Hold a 6 kg sealed battery down in its box. The battery lies flat on foam, 181 mm wide, and its top is 110 mm above the box's floor. The floor has two M4 threads, one on each side, 102 mm from the battery's middle and level with each other.

A foam strip 176 mm long, 28 wide and 5 thick goes between this part and the battery. It should end up squeezed by about 1.5 mm, so that nothing rattles. A neighbouring support reaches out to 90 mm from the middle on the floor. The box's side walls stand 131 mm out, and its lid is 136 mm above the floor.

Staff change batteries on the bench and may tip the whole box, so the part must take the battery's full weight, 59 N, upward. It must come off with a hex key. Fifty a year.

Tipping the box puts 59 N on the hold-down, a small load, so a thin strap over the battery is enough. It is a band of 5052, 1.5 mm thick and 30 wide, laser-cut and bent four times into a hat.

The legs stand 183 mm apart inside, 1 mm clear of the battery on each side and outside the support's feet. The top's underside is 113.5 mm above the floor. That leaves 3.5 mm over the battery for 5 mm of foam, which gives the 1.5 mm squeeze beside the legs once the feet are screwed flat.

The feet run out to 109 mm, with 4.5 mm holes at 102. The top bends most. Spread evenly, the load gives 59 × 183 / 8 = 1350 N mm on 30 × 1.5² / 6 = 11.3 mm³, or 120 MPa, under the yield of about 190. The foam reaches to the legs, which lowers it, but its squeeze adds a preload, so it must be soft.

The top also bows. With its ends free to turn, 59 N spread evenly would lift its middle by 5 × 59 × 183³ / (384 × 70 000 × 8.4) = 8 mm, and with the legs' stiffness still by some 3 mm. So in a tipped box the battery is held mainly near its two edges. Even at 8 mm the strap stays 13 mm under the lid.

In the upright box only the foam pushes on the top. A soft foam, with 3 kPa at 1.5 mm of squeeze, pushes with 176 × 28 × 0.003 = 15 N and bows the top by about 3 × 15 / 59 = 0.8 mm. That leaves the middle of the foam some 0.7 mm of squeeze, so the strap as drawn misses the 1.5 mm asked for. It must be made of 2 mm sheet, which bows by 0.8 × (1.5 / 2)³ = 0.3 mm and leaves about 1.2 mm in the middle, and the foam must be no firmer than this.

The 30 mm width covers the foam strip.

The model, in FreeCAD:

```python
"""Rear strap. Draws the lying battery down on its foam"""

import math
import FreeCAD as App
import Part
from FreeCAD import Vector

THIN, SHEET, PLATE = 1.5, 2, 3
BEND_R = {THIN: 1.5, SHEET: 2, PLATE: 4}
CLEAR = {3: 3.4, 4: 4.5, 5: 5.5, 6: 6.6}
BOX_BOTTOM = 54
BOX_FLOOR = BOX_BOTTOM + SHEET
CASTER_H = 82
BATTERY = (181, 76, 167)  # 12 V 18 Ah, M5 terminals
PAD = (120, 28, 5)
PAD_SQUEEZE = 1.5
REAR_BATTERY_Z = CASTER_H + PLATE + PAD[2]
STRAP_W, STRAP_X, STRAP_SCREW_X, STRAP_FOOT_X = 30, BATTERY[0] / 2 + 1, 102, 109
REAR_STRAP_H = REAR_BATTERY_Z + BATTERY[1] + PAD[2] - PAD_SQUEEZE - BOX_FLOOR


def folded(t, *corners):
    """Section of a folded sheet. One face runs through the corners; the metal lies to its left."""
    face = [Vector(x, y, 0) for x, y in corners]
    ways = [(b - a).normalize() for a, b in zip(face, face[1:])]
    lefts = [Vector(-w.y, w.x, 0) for w in (ways[0], *ways, ways[-1])]
    back = [p + (m + n) * (t / (1 + m.dot(n))) for p, m, n in zip(face, lefts, lefts[1:])]
    face_r, back_r = [0] * len(face), [0] * len(face)
    for k in range(1, len(face) - 1):
        outer, inner = (face_r, back_r) if ways[k - 1].cross(ways[k]).z > 0 else (back_r, face_r)
        outer[k] = BEND_R[t] + t
        inner[k] = BEND_R[t]

    points = face + back[::-1]
    radii = face_r + back_r[::-1]
    edges = []
    start = points[0]
    for k in range(1, len(points)):
        p, r = points[k], radii[k]
        if r == 0:
            edges.append(Part.LineSegment(start, p).toShape())
            start = p
            continue
        u = (p - points[k - 1]).normalize()
        v = (points[k + 1] - p).normalize()
        half = u.getAngle(v) / 2
        a = p - u * (r * math.tan(half))
        b = p + v * (r * math.tan(half))
        middle = p + (v - u).normalize() * (r / math.cos(half) - r)
        edges.append(Part.LineSegment(start, a).toShape())
        edges.append(Part.Arc(a, middle, b).toShape())
        start = b
    edges.append(Part.LineSegment(start, points[0]).toShape())
    return Part.Face(Part.Wire(edges))


rise = REAR_STRAP_H

hat = folded(THIN, (-STRAP_FOOT_X, 0), (-STRAP_X, 0), (-STRAP_X, rise), (STRAP_X, rise), (STRAP_X, 0), (STRAP_FOOT_X, 0))
hat.Placement = App.Placement(Vector(0, -STRAP_W / 2, 0), App.Rotation(Vector(1, 0, 0), 90))
band = hat.extrude(Vector(0, STRAP_W, 0))
for x in (STRAP_SCREW_X, -STRAP_SCREW_X):
    band = band.cut(Part.makeCylinder(CLEAR[4] / 2, THIN + 1, Vector(x, 0, -0.5)))

result = band
Part.show(result)
```
